A breaker's spring drive is built between two upright plates, 214 mm apart, hung under the cabinet's roof. This one carries the motor. Positions are y/z in mm from the cam shaft; x = 0 is its inner face.

- Bearing housings, spigot 62, one screw uppermost: 0/0, three M8 on radius 39; -120/66, three M6 on radius 37.5.
- Bushes, 18 outside: -10/190, 80/182, 44/85, -23.3/-86.9, -179/112.
- Motor: boss 40 at -101.5/-36.9, four M5 on radius 26, at 45°.
- Posts, M8: 63.7/-79.6, -180/-98, -85/192, 76.6/67.3, 23/-99.
- Bars, 16: -79.7/27.8, -72.9/113.4.
- Pins, 6: -30.1/110.7, 38.2/213, 76.7/116, 74/198, 91.6/194.6, 50/101.
- Steel brackets inside: 26/159, -48/-52, 31/237.
- Cables: 25 at -85/220.
- Roof: z = 277.5; M10 at x = 38, y = -100 and 90.
- Cover: y = 120, M4 at z = 236.
- Loads: 1 kN at -23.3/-86.9; 170 N m on the first housing.
- Back wall: y = -217.
- 300 yearly.

Shafts, spring pivots and motor all sit in one plate, so the forces between them close within it. The plate is S235, 8 mm thick, cut by laser; the steel welds readily to the three brackets.

Its top is folded into a 62 mm flange with two 11 mm holes for the roof bolts, which saves a welded angle. The plate is 326 mm wide and 402.5 mm high. It reaches forward to the cover and ends about 26 mm beyond the axes of the outermost posts.

Laser edges are too coarse for the bearing housings and the motor's boss. Those holes are bored, and then locate the jig for the others, so that gears and latches keep their distances.

Eight millimetres give an M8 thread six turns. The 170 N m load each of the first housing's three screws with 170/(3 x 0.039) = 1.45 kN, to be held by friction. The spring's pivot presses on its bush with only 1,000/(16 x 8) = 8 MPa. The front edge is drilled 12 mm deep for the cover's M4 screw.

CAD program (build123d, mm):

```python
"""Gear side plate. Its origin is on the cam shaft's axis, at the plate's outer face; x and y are the brief's y and z, and the inner face, the brief's x = 0, is at z = 8."""

from math import atan2, cos, degrees, dist, radians, sin
from build123d import *

def polar(radius, angle, about=(0, 0)):
    return (about[0] + radius * cos(radians(angle)), about[1] + radius * sin(radians(angle)))


def swung(point, angle, about=(0, 0)):
    """Where a point of a lever lies when the lever stands at that angle on that pivot."""
    return polar(point[1], angle + 90, polar(point[0], angle, about))


def heading(start, end):
    return degrees(atan2(end[1] - start[1], end[0] - start[0]))


def circle_of(radius, count, first=0):
    return [polar(radius, first + k * 360 / count) for k in range(count)]


def peg_span(spring, peg_d):
    """How far apart the pegs of a tension spring stand."""
    return spring["fitted"] + spring["wire"] + peg_d


CLEAR = {3: 3.4, 4: 4.5, 5: 5.5, 6: 6.6, 8: 9, 10: 11, 12: 13.5, 16: 17, 20: 22}
PIN_D = 16
HEAVY_PEG_D = 6
STAND_H = 750
WIRE_HOLE = 25
CAB_T = 2.5
CAB_ROOF = STAND_H - CAB_T
PANEL_Y = 150
COVER_TOP_Z = 706
FRAME_T = 8
FRAME_R = 10
SMALL_BUSH_D = 18
FRAME_BACK, FRAME_BOTTOM, FRAME_FLANGE, FRAME_GAUGE, FRAME_BOLT_Y = -176, 345, 62, 46, (-70, 120)
CAM_AT, OUTPUT_AT = (30, 470), (-90, 536)
CARRIER_SPIGOT = 62
CARRIER_SCREWS = circle_of(37.5, 3, 90)
BACKSTOP_SCREWS = circle_of(39, 3, 90)
LEVER_L = 120
LEVER_R = 21
LEVER_SWING = 9.5
ROLLER_D = 32
ROLLER_AT = polar(LEVER_L, LEVER_SWING, OUTPUT_AT)
PILLAR_D = 16
STOP_BAR_D = 20
PAWL_PIVOT = polar(72, 30)
RESET_SPRING = dict(wire=0.7, outer=7, coils=14, free=20, fitted=26)
NOTCH_ANGLE = 235  # the motor ratchet's only tooth
DRIVE_PAWL_ANGLE = NOTCH_ANGLE + 1
PAWL_TAIL, PAWL_TAIL_R, PAWL_LIFT = polar(34, 85), 4, 12  # from its pivot; the lifter turns the drive pawl so far, and has it out of its tooth 2 degrees before the latch
LIFTED_TAIL = swung(PAWL_TAIL, PAWL_LIFT, PAWL_PIVOT)
LIFTER_LEAD = 27  # degrees by which the tail still lies before the lifter's crest
LIFTER_AT = swung(polar(PAWL_TAIL_R + PILLAR_D / 2, heading((0, 0), LIFTED_TAIL) - LIFTER_LEAD, LIFTED_TAIL), DRIVE_PAWL_ANGLE, CAM_AT)
HAND_REST = -40
HAND_SWEEP = 70
HAND_W = 24
LEVER_STOP = swung((46, -LEVER_R - STOP_BAR_D / 2), -LEVER_SWING, OUTPUT_AT)
HAND_STOPS = [swung((100, side * (HAND_W + PILLAR_D) / 2), angle, CAM_AT) for side, angle in ((-1, HAND_REST), (1, HAND_REST + HAND_SWEEP))]
PILLARS = [HAND_STOPS[0], (-150, 372), (-55, 662)]
MODULE = 2
PINION_TEETH = 18
WHEEL_TEETH = 90
MOTOR_ANGLE = 200
MOTOR_AT = polar(MODULE * (PINION_TEETH + WHEEL_TEETH) / 2, MOTOR_ANGLE, CAM_AT)
MOTOR_BOSS = 40
MOTOR_SCREWS = circle_of(26, 4, 45)
CLOSING_LINE = 255  # from the cam shaft to the closing spring's trunnion
CLOSING_TRUNNION = polar(90, CLOSING_LINE, CAM_AT)
OPENING_TRUNNION = (-149, 582)
TRIP_AT = (20, 660)
TRIP_SWING = 12
TRIP_SHANK = 23
TRIP_HEEL = 88
TRIP_THROAT = ROLLER_AT[0] - ROLLER_D / 2 - 5 - TRIP_AT[0]  # clear of the roller while the buffer gives
HALF_AT = (110, TRIP_AT[1] - PIN_D / 2)
HALF_SWING = 22
CATCH_RADIUS = 44
CATCH_AT = (CAM_AT[0] + CATCH_RADIUS, 555)
RESET_ARM = 31
TRIP_ARM = 46
STOP_ARM = 16
TRIP_SPRING = dict(wire=1.6, outer=10, coils=20, free=47, fitted=60)  # 73 N latched: it brings the latch home within the cam's dwell
HALF_SPRING = dict(wire=0.8, outer=7, coils=18, free=24, fitted=35)  # 11 N at rest: the half shaft has its whole bite in 8 ms, as long as the tail stays in its buffer
RESETS = {  # shaft, its peg's way and reach, the way it is pulled, spring
    "trip latch": (TRIP_AT, 200, TRIP_ARM, 1, TRIP_SPRING),
    "half shaft": (HALF_AT, 90, RESET_ARM, 1, HALF_SPRING),
    "closing latch": (CATCH_AT, 90, RESET_ARM, -1, RESET_SPRING),
}
RESET_ANCHORS = [swung((reach, way * peg_span(spring, HEAVY_PEG_D)), angle, at) for at, angle, reach, way, spring in RESETS.values()]
PEG_STOPS = [swung((STOP_ARM, side * HEAVY_PEG_D), angle, at) for at, angle, side in ((HALF_AT, 90, 1), (HALF_AT, 90 - HALF_SWING, -1), (CATCH_AT, 90, -1))]
TRIP_STOP = swung((TRIP_THROAT - TRIP_SHANK - STOP_BAR_D / 2, -TRIP_HEEL), -TRIP_SWING, TRIP_AT)
UPPER_BUSHING = (-55, 690)
LEFT = (-1, 0, 0)
FRONT = (0, -1, 0)
STANDING = (Align.CENTER, Align.CENTER, Align.MIN)
CENTRE = [(0, 0)]


def boss(d, z0, z1, at=CENTRE, mode=Mode.ADD):
    with Locations(*[(x, y, z0) for x, y in at]):
        Cylinder(d / 2, z1 - z0, align=STANDING, mode=mode)


def bore(d, z0, z1, at=CENTRE):
    boss(d, z0, z1, at, Mode.SUBTRACT)


def drill(d, depth, way, *starts, mode=Mode.SUBTRACT):
    with Locations(*[Plane(origin=start, z_dir=way).location for start in starts]):
        Cylinder(d / 2, depth, align=STANDING, mode=mode)


def outline(points, plane=Plane.XY):
    """A closed outline; a third number rounds that corner."""
    with BuildSketch(plane) as sketch:
        Polygon(*[point[:2] for point in points], align=None)
        for radius in sorted({point[2] for point in points if len(point) > 2}):
            spots = [point[:2] for point in points if point[2:] == (radius,)]
            fillet([v for v in sketch.vertices() if any(dist((v.X, v.Y), spot) < 1e-4 for spot in spots)], radius)
    return sketch.sketch


def folded(points, thickness, radius, plane):
    """The section of bent sheet: the points run along one face, and the metal lies to their left. radius: one for all bends, or one for each."""
    ways = [heading(a, b) for a, b in zip(points, points[1:])]
    near, far = [points[0]], [polar(thickness, ways[0] + 90, points[0])]
    for point, before, after, inner in zip(points[1:], ways, ways[1:], radius if isinstance(radius, tuple) else [radius] * len(ways)):
        bend = (after - before + 180) % 360 - 180
        radii = (inner + thickness, inner) if bend > 0 else (inner, inner + thickness)
        near.append((*point, radii[0]))
        far.append((*polar(thickness / cos(radians(bend / 2)), before + bend / 2 + 90, point), radii[1]))
    return outline([*near, points[-1], polar(thickness, ways[-1] + 90, points[-1]), *far[::-1]], plane)


holes = [
        (8, [swung(screw, 0, CAM_AT) for screw in BACKSTOP_SCREWS]),
        (SMALL_BUSH_D, [CLOSING_TRUNNION, OPENING_TRUNNION]),
        (MOTOR_BOSS + 0.1, [MOTOR_AT]),
        (CLEAR[5], [swung(screw, 0, MOTOR_AT) for screw in MOTOR_SCREWS]),
        (CLEAR[8], [HAND_STOPS[1], LIFTER_AT]),
        (HEAVY_PEG_D, RESET_ANCHORS + PEG_STOPS),
    ]

holes = [
    *holes,
    (CARRIER_SPIGOT, [CAM_AT, OUTPUT_AT]),
    (6, [swung(screw, 0, OUTPUT_AT) for screw in CARRIER_SCREWS]),
    (SMALL_BUSH_D, [TRIP_AT, HALF_AT, CATCH_AT]),
    (WIRE_HOLE, [UPPER_BUSHING]),
    (CLEAR[8], PILLARS),
    (PIN_D, [LEVER_STOP, TRIP_STOP]),
]
y0, z0 = CAM_AT
with BuildPart() as plate:
    section = folded([(FRAME_BOTTOM - z0, 0), (CAB_ROOF - z0, 0), (CAB_ROOF - z0, FRAME_FLANGE)], FRAME_T, FRAME_R, Plane.YZ.offset(FRAME_BACK - y0))
    extrude(section, PANEL_Y - FRAME_BACK)
    for d, places in holes:
        bore(d, 0, FRAME_T, [(y - y0, z - z0) for y, z in places])
    drill(CLEAR[10], FRAME_T, FRONT, *[(y - y0, CAB_ROOF - z0, FRAME_GAUGE) for y in FRAME_BOLT_Y])
    drill(4, 12, LEFT, (PANEL_Y - y0, COVER_TOP_Z - z0, FRAME_T / 2))

result = plate.part
```
